A shaped board crowns the back of a dresser's hutch and gives the piece its outline against the wall. Heights are from its lower edge, where it meets the rest of the back: an upright 45 mm wide at each end, one of 62 in the middle, and thin panels, 6 thick, between them. The hutch's sides are rebated for it, 20 deep from the rear, with the rebates' floors 596 apart, and end at 163. A shelf's rear edge touches its front from 29 to 49. The ceiling leaves 500 of height. People will lean on the top, so it must stand a push of 100 N backwards there. Its height will change with the seasons, while the upright sides keep theirs. We need 150 a year.

A board this wide and tall has to be edge-glued. I run the grain lengthwise, in mahogany 20 thick, and rout the outline. It rises to 283 at the middle, drops to a shoulder at 198, dips, and comes back to 163 at the ends to meet the sides' tops.

Lengthwise grain means that the push bends the peak across its grain, the weak way. Where the peak stands on its shoulders it is about 160 wide: 100 × 85 = 8,500 Nmm gives 0.8 MPa, which is low enough.

The height moves by some 2 mm a year. So the crest is glued to the shelf and the uprights, and only lies in the sides' rebates. At 595.8 long it goes in with 0.2 to spare. A groove along the lower edge, 6.2 wide and 10 deep, takes panels and uprights alike.

CAD program (FreeCAD, mm):

```python
"""Crest."""

import FreeCAD as App
import Part
from FreeCAD import Vector

HEIGHT = 1920
FRAME = 20
FIT = 0.2
TONGUE = 6
GROOVE_D = 10
GROOVE = TONGUE + FIT
HUTCH_W, HUTCH_TOP, HUTCH_HOUSING = 620, 1800, 8
HUTCH_IN = HUTCH_W - 2 * FRAME
SHELF_L = HUTCH_IN + 2 * HUTCH_HOUSING
HUTCH_BACK_W = SHELF_L - FIT
CREST = (1637, HEIGHT)
CREST_EDGE = [(44, HEIGHT, 62), (80, 1835, 3), (123, 1835, 6), (165, 1808, 200), (238, 1780, 20), (280, HUTCH_TOP, 50), (HUTCH_BACK_W / 2, HUTCH_TOP)]


def mirrored(half):
    """The corners of a symmetric edge, from those of its right half."""
    return [(-x, *rest) for x, *rest in reversed(half)] + half


half = HUTCH_BACK_W / 2
corners = mirrored(CREST_EDGE) + [(half, CREST[0]), (-half, CREST[0])]

points = [Vector(c[0], c[1] - CREST[0], -FRAME / 2) for c in corners]
crest = Part.Face(Part.makePolygon(points + points[:1])).extrude(Vector(0, 0, FRAME))
for x, y, *radius in corners:
    if radius:
        corner = Vector(x, y - CREST[0], 0)
        edge = min(crest.Edges, key=lambda e: e.CenterOfMass.distanceToPoint(corner))
        crest = crest.makeFillet(radius[0], [edge])

crest = crest.cut(Part.makeBox(HUTCH_BACK_W, 2 * GROOVE_D, GROOVE, Vector(-half, -GROOVE_D, -GROOVE / 2)))

result = crest
Part.show(result)
```
